The rear cross beam of a tracked vehicle's chassis ties the two side rails together, carries the deck's end and takes the rear tow eye. Twelve are needed a year.

Datum: the deck's underside, at its rear edge, on the centreline.
- Rails: flat inner faces 330 mm to each side; the beam is welded between them.
- Deck: 8 mm plate, held by M8 × 16 countersunk screws 40 mm ahead of the datum, at 100 and 290 mm to each side.
- Sheet guards, 4 mm thick, lie on the beam's rear face, flush with the deck's edge. Their M8 × 12 bolts sit 30 mm down, at 285 and 315 mm to each side.
- Tow eye: 20 mm plate with a foot 56 mm long fore and aft, welded underneath at the centre. It pulls 29.4 kN rearwards, 115 mm below the datum.
- Deck load: up to 14.7 kN.
- Outdoors, in mud and rain.

The tow pull bends the beam sideways while the deck bends it down, so a closed section suits both and also resists the twist from the low eye. I saw it from 80 × 60 × 8 rectangular tube in S355, 660 mm long, with the 80 mm side lying fore and aft.

- Towing: 29.4 kN × 660 / 4 = 4.85 kNm gives about 135 MPa. The whole deck load at mid-span adds about 81 MPa, which is well under 355 MPa together.
- The 80 mm width puts the ends of the eye's 56 mm foot within 4 mm of the upright walls, so the pull does not dish the lower wall.
- The 8 mm wall gives M8 threads their full 8 mm of screw, so no nuts are needed inside the tube. Four holes are tapped in the top and four in the rear face, at mid-height.

The model, in FreeCAD:

```python
"""Bumper. The origin is the middle of the tube, 40 mm ahead of the datum and 30 mm below it; x points rearwards, y up and z along the beam."""

import FreeCAD as App
import Part
from FreeCAD import Vector

WALL_FOOT = 475
TUBE_CORNER = 1.5
REAR_GUARD_BOLTS = [(285, 437), (315, 437)]
FLOOR_T = 8
FLOOR_Z = WALL_FOOT
RAIL_X = 330
RAIL_TOP = FLOOR_Z - FLOOR_T
DECK_BEAM = (80, 60)
DECK_BEAM_WALL = 8
DECK_BOLT_XS = (-290, -100, 100, 290)


def both_sides(points):
    return [(side * x, y) for x, y in points for side in (1, -1)]


def peg(start, end, diameter):
    run = Vector(*end) - Vector(*start)
    return Part.makeCylinder(diameter / 2, run.Length, Vector(*start), run)


def rounded_bar(width, height, radius):
    bar = Part.makeBox(width, height, 2 * RAIL_X, Vector(-width / 2, -height / 2, -RAIL_X))
    long_edges = [e for e in bar.Edges if e.Length > 2 * RAIL_X - 1]
    return bar.makeFillet(radius, long_edges)


def make_deck_beam():
    width, height = DECK_BEAM
    wall = DECK_BEAM_WALL
    outer = rounded_bar(width, height, TUBE_CORNER * wall)
    inner = rounded_bar(width - 2 * wall, height - 2 * wall, (TUBE_CORNER - 1) * wall)
    bolts = [peg((0, 0, x), (0, height, x), 8) for x in DECK_BOLT_XS]
    return outer.cut(inner).cut(bolts)


part = make_deck_beam()
for x, z in both_sides(REAR_GUARD_BOLTS):
    up = z - RAIL_TOP + DECK_BEAM[1] / 2
    part = part.cut(peg((0, up, x), (DECK_BEAM[0], up, x), 8))

result = part
Part.show(result)
```
